The saw's control cabinet has two doors side by side. This is the left one, through which the main breaker is switched.

Its half of the front is 990 mm wide and 1,090 high; take its centre as datum. The hinge axis stands upright at x -502. Two screw locks with M6 studs engage at x 470, z ±400. The breaker's shaft comes through at x -285, z -255, and its handle mounts on a 22 mm threaded neck. Two ribs, 840 mm long, will be welded across the inside at z ±470. A foam strip runs round the opening and must stay pressed down along the whole edge. The second door swings right beside this one. Wet, dusty hall; 60 a year.

With ribs behind all four edges, the door can stay a flat sheet with no folded rim. I use 3 mm steel. With its two upright ribs it weighs about 27.5 kg, which two hinges carry easily.

With ribs only at top and bottom, it would not keep the foam pressed along its upright edges. The foam is 12 mm wide, is squeezed from 10 mm to 7, and pushes back with about 0.5 N/mm. Over the 800 mm between the locks, or between the hinges, a steady push like that would bow half the sheet's width by 11 mm; the foam has only 3 mm to give, and would lose more than half of its squeeze. So two upright ribs of 25 x 6 mm flat bar, 900 mm long, are welded on edge to the inside at x ±430. They hold the bow to about 0.5 mm.

It measures 987 x 1,078 mm. That leaves 3 mm between the two doors, and 6 mm at top and bottom for welding error and paint. The corners have 5 mm radii, so that nobody is cut by them.

There are only three holes. Two of 6.6 mm take the lock studs, far apart at the free edge, where the foam pushes hardest against the hinges. One of 22.5 mm takes the handle's neck. A single laser cut makes the blank and holds the shaft's position.

CAD program (OpenSCAD, mm):

```openscad
// Isolator door, from the middle of its inner face. The brief's x runs along y here; x points out of the cabinet.

$fn = 96;
eps = 0.01;

GA11 = 3.04;
CLEAR_6 = 6.6;
CABINET_LONG = 1980;
CABINET_HIGH = 1090;
ISOLATOR_AT = [-780, 290];
DOOR_Y = [-CABINET_LONG / 4, CABINET_LONG / 4];
DOOR_WIDE = CABINET_LONG / 2 - 3;
DOOR_EDGE = 25;
LOCK_Z = [-400, 400];
LOCK_Y = CABINET_LONG / 4 - DOOR_EDGE;
BUTTON = 22;

isolator = true;

// A rectangle with corners of radius r.
module rounded(size, r) {
    offset(r = r)
        square([size[0] - 2 * r, size[1] - 2 * r], center = true);
}

// A hole through the sheet, along x.
module hole(d, y, z) {
    translate([0, y, z])
        rotate([0, 90, 0])
            cylinder(d = d, h = 20, center = true);
}

difference() {
    union() {
        rotate([90, 0, 90])
            linear_extrude(GA11)
                rounded([DOOR_WIDE, CABINET_HIGH - 12], 5);

        // upright ribs of flat bar, welded on; they keep the long edges down on the foam
        for (y = [-430, 430])
            translate([-25, y - 3, -450])
                cube([25 + eps, 6, 900]);
    }

    for (z = LOCK_Z)
        hole(CLEAR_6, isolator ? LOCK_Y : -LOCK_Y, z);

    if (isolator)
        hole(BUTTON + 0.5, ISOLATOR_AT[0] - DOOR_Y[0], ISOLATOR_AT[1] - CABINET_HIGH / 2);
}
```
